This part joins a folding rotor arm to the hub of a spraying drone. Measure x outward from the hub's axis and z from mid-height between the hub's two plates.

The plates' inner faces are 80 mm apart. Each has a 10 mm dowel hole at x 267 and four 6.6 mm holes round it, 34 mm apart along x and 32 mm across.

The arm ends in a tongue 76 mm high and 58 mm wide over its bushes, with its back face at x 338. It turns on a 12 mm bolt at x 350, z +26, and folds up by 90 degrees. A 12 mm pin at x 350, z -26 locks it. Bolt and pin have a grip of 70 mm. The arm must stop by itself in both positions. A 78 mm hand nut on the arm tightens inward against this part at x 418. An M16 x 1.5 plunger sits at x 402, z +26, on one side.

Two 9 mm and three 4 mm leads pass through the middle; a 6 mm hose enters from below at x 304. The rotor lifts with 600 N at x 1,550. Spray and washing reach it. 800 a year.

The arm loads the lock pin with 600 x 1.2/0.052 = 13.8 kN, and leads need a free way through the middle. A hollow box section does both. At 800 a year an extrusion in 6061 pays, because sawing then gives most of the shape.

The section is 69.5 x 80 mm. Its width leaves 0.5 mm of the 70 mm grip, so the hinge nut tightens on the bolt's shoulder and does not pinch the fork. As extruded, width and height can each be out by 0.6 mm or more, which would use up that gap and strain the plates. So the die leaves 1 mm extra on each outer face, and all four are milled to size. Top and bottom walls are 8 mm, for the M6 threads and dowels.

From x 338 outward a 58.2 mm slot is milled through both. The cut end of the bottom wall stops the spread arm with its pin holes in line; that of the top wall stops the raised one. The cheeks left bear on at least 5.15 mm, so thrust alone puts up to 6,900/(12 x 5.15) = 112 MPa on each under the pin, and the nut's preload adds to it.

Dowel holes are 9.98 mm, so the dowels press in here and locate in the plates. Against spray and washing the fork is anodised, and these holes are reamed afterwards.

The model, in build123d:

```python
"""Root fork. Its bottom wall stops the spread arm, its top wall the folded one."""

from build123d import *

LEAD_IN = 0.5
SLIP = 0.1  # on the diameter of a seat
HUB_GAP = 80
HINGE_X, PIN_Z, PIN_D, PIN_GRIP = 350, 26, 12, 70  # peak thrust loads the lock pin with 13.8 kN, and the nut's preload comes on top
FORK_W, FORK_WALL, FORK_CORNER, FORK_ROOM = PIN_GRIP - 0.5, 8, 6, 56
FORK_FROM, FORK_TO = 235, 418
HOSE_X = 304
HOSE_HOLE = 10
DOWEL_X, DOWEL_D, FORK_GRID = 267, 10, (34, 32)  # a dowel takes the arm's moment into each plate, and four screws hold it down
DOWEL_GRIP = 0.02  # the dowel is pressed into the fork, whose hole is reamed so much under size
KNUCKLE_R = 12  # the spread arm lies on its stop with the pin holes in line, so that the pin is free
TONGUE_W = 56
BUSH_T = 1
SLOT_W = TONGUE_W + 2 * BUSH_T + 0.2
CATCH_THREAD = 16
SIDES = (-1, 1)


def grid(size, at=(0, 0)):
    return [(at[0] + i * size[0] / 2, at[1] + j * size[1] / 2) for i in SIDES for j in SIDES]


def facing(at, way, x=None):
    """A place whose z axis points that way."""
    return Plane(origin=at, z_dir=way, x_dir=x).location


def turned(profile):
    """A solid of revolution about z, from its points (r, z); a third number rounds that corner."""
    with BuildPart() as part:
        with BuildSketch(Plane.XZ) as half:
            with BuildLine():
                Polyline(*[p[:2] for p in profile], close=True)
            make_face()
            for r, z, radius in [p for p in profile if len(p) == 3]:
                fillet(half.vertices().sort_by_distance((r, z))[0], radius)
        revolve(axis=Axis.Z)
    return part.part


def rod(d, z0, z1):
    return Solid.make_cylinder(d / 2, abs(z1 - z0), Plane.XY.offset(min(z0, z1)))


def drillings(d, depth, places):
    """Holes that enter at each place against its z axis."""
    return [at * rod(d, 0, -depth) for at in places]


def on(points, z=0, way=1):
    """Places at a height, looking up or down."""
    return [Pos(x, y, z) * Rot(0 if way > 0 else 180, 0, 0) for x, y in points]


def lead_ins(d, places, size=LEAD_IN):
    """Countersinks at the mouths of holes."""
    return [at * turned([(0, 0), (d / 2 + size, 0), (d / 2, -size), (0, -size)]) for at in places]


FORK_SCREWS = grid(FORK_GRID, (DOWEL_X, 0))
SLOT_X = HINGE_X - KNUCKLE_R
PIN_HOLES = {"hinge": (HINGE_X, PIN_Z), "lock": (HINGE_X, -PIN_Z)}
CATCH_AT = (HINGE_X + 2 * PIN_Z, PIN_Z)  # where the lock pin's hole in the raised arm comes to stand
PIN_HOLE = PIN_D + SLIP
FORK_THREADS = [at for way in SIDES for at in on(FORK_SCREWS, way * HUB_GAP / 2, way)]
FORK_DOWEL_HOLE = DOWEL_D - DOWEL_GRIP
FORK_DOWELS = [at for way in SIDES for at in on([(DOWEL_X, 0)], way * HUB_GAP / 2, way)]
FORK_HOSE = on([(HOSE_X, 0)], -HUB_GAP / 2, -1)


def on_cheek(at, y):
    """On a side face of fork or tongue, looking out."""
    return facing((at[0], y, at[1]), (0, y, 0), (1, 0, 0))


def fork_section():
    with BuildSketch() as section:
        RectangleRounded(FORK_W, HUB_GAP, FORK_CORNER)
        RectangleRounded(FORK_ROOM, HUB_GAP - 2 * FORK_WALL, 3, mode=Mode.SUBTRACT)
    return section.sketch


with BuildPart() as part:
    with BuildSketch(Plane.YZ.offset(FORK_FROM)):
        add(fork_section())
    extrude(amount=FORK_TO - FORK_FROM)
    with BuildSketch():  # the slot, with its lead-in
        half = [(SLOT_X, SLOT_W / 2), (FORK_TO - LEAD_IN, SLOT_W / 2), (FORK_TO, SLOT_W / 2 + LEAD_IN)]
        Polygon(*[(x, -y) for x, y in half], *reversed(half), align=None)
    extrude(amount=HUB_GAP, both=True, mode=Mode.SUBTRACT)
    entries = [on_cheek(at, FORK_W / 2) for at in PIN_HOLES.values()]
    add(drillings(PIN_HOLE, FORK_W, entries) + drillings(CATCH_THREAD, FORK_W / 2, [on_cheek(CATCH_AT, -FORK_W / 2)]), mode=Mode.SUBTRACT)
    for d, places in ((6, FORK_THREADS), (FORK_DOWEL_HOLE, FORK_DOWELS), (HOSE_HOLE, FORK_HOSE)):
        add(drillings(d, FORK_WALL + 1, places), mode=Mode.SUBTRACT)
    add(lead_ins(PIN_HOLE, entries) + lead_ins(FORK_DOWEL_HOLE, FORK_DOWELS), mode=Mode.SUBTRACT)

result = part.part
```
